Where a robot's rubber track climbs from its last road wheel to a raised front wheel, a step's edge pushes the belt inward, and this rail has to carry it there so that it doesn't saw on the side plate. Along the belt's inner face, the wheels touch it at 0 and 175 mm with radii of 40 and 52.7 mm and reach 30 mm from the track's mid-plane; the side plate's inner face is at 33 mm, its edge 5 to 5.7 mm behind the belt, and the belt's teeth stay within 12 mm of the mid-plane. The belt passes at 0.6 m/s, wet and gritty, with up to 330 N on each rail, and 480 rails are needed a year.

A sliding edge under a muddy belt calls for acetal: it slides without grease and takes up hardly any water. The rail is a flat profile, so it is routed from 12 mm sheet and tapped. A laser would taper so thick an edge, and burnt acetal gives off formaldehyde.

Screwed to the plate's inner face, it fills the space from 21 to 33 mm off the mid-plane and stays 9 mm clear of the teeth. Its running edge lies 0.5 mm behind the belt. On flat ground the belt barely meets it, and under load the rail takes over 4.5 mm before the plate's edge would.

The edge runs from 20 to 152 mm, as far as the wheels allow: about 1.1 mm remains at each end. The ends slope away behind, following the wheels' curves. The rail is 21.5 mm deep, which leaves room for two M5 threads 40 mm apart and 14 mm behind the belt. They go right through, so the same piece fits either plate.

CAD program (FreeCAD, mm):

```python
"""Ramp rail. The belt slides on it over a step's edge, clear of the side plate.
Drawn where it sits along the robot: y runs forward and z up from the floor under the rear axle.
x = 0 is the middle of the rail's thickness, 27 mm off the track's mid-plane."""

import math
import FreeCAD as App
import Part
from FreeCAD import Vector

RIGHT = Vector(1, 0, 0)
BELT_T = 5
CLEAT_H = 13
ROAD_R = 40
DRIVE_R = 52.7
WHEEL_STEP = 234
AXLE_Z = ROAD_R + BELT_T + CLEAT_H
ROAD_AXLES = [(k * WHEEL_STEP, AXLE_Z) for k in range(4)]
DRIVE_AXLE = (821, 187)
RAMP_RAIL, RAMP_RAIL_T, RAMP_SCREWS = [(22, 2.5, 2), (150, 2.5, 2), (121, 16, 6), (46, 16, 6)], 12, [(62, 14), (102, 14)]  # up the ramp, in from the belt, radius


def wrap(x, circles):
    """The face at x inside a band drawn taut round circles (y, z, r), given counter-clockwise."""
    following = circles[1:] + circles[:1]
    ways = [math.atan2(b[1] - a[1], b[0] - a[0]) - math.acos((a[2] - b[2]) / math.dist(a[:2], b[:2])) for a, b in zip(circles, following)]
    rim = lambda c, way: Vector(x, c[0] + c[2] * math.cos(way), c[1] + c[2] * math.sin(way))
    edges = []
    for a, b, way, onward in zip(circles, following, ways, ways[1:] + ways[:1]):
        edges.append(Part.LineSegment(rim(a, way), rim(b, way)).toShape())
        if b[2]:
            edges.append(Part.Arc(rim(b, way), rim(b, way + (onward - way) % math.tau / 2), rim(b, onward)).toShape())
    return Part.Face(Part.Wire(edges))


def on_ramp(points):
    """From sizes along and behind the belt's climbing run to (y, z)."""
    axle = Vector(*ROAD_AXLES[-1], 0)
    run = Vector(*DRIVE_AXLE, 0) - axle
    angle = math.degrees(math.atan2(run.y, run.x) - math.asin((DRIVE_R - ROAD_R) / run.Length))
    ramp = App.Placement(axle, App.Rotation(Vector(0, 0, 1), angle))
    places = []
    for along, behind, *rest in points:
        p = ramp.multVec(Vector(along, behind - ROAD_R, 0))
        places.append((p.x, p.y, *rest))
    return places


rail = wrap(-RAMP_RAIL_T / 2, on_ramp(RAMP_RAIL)).extrude(RIGHT * RAMP_RAIL_T)
for y, z in on_ramp(RAMP_SCREWS):
    rail = rail.cut(Part.makeCylinder(5 / 2, RAMP_RAIL_T, Vector(-RAMP_RAIL_T / 2, y, z), RIGHT))

result = rail
Part.show(result)
```
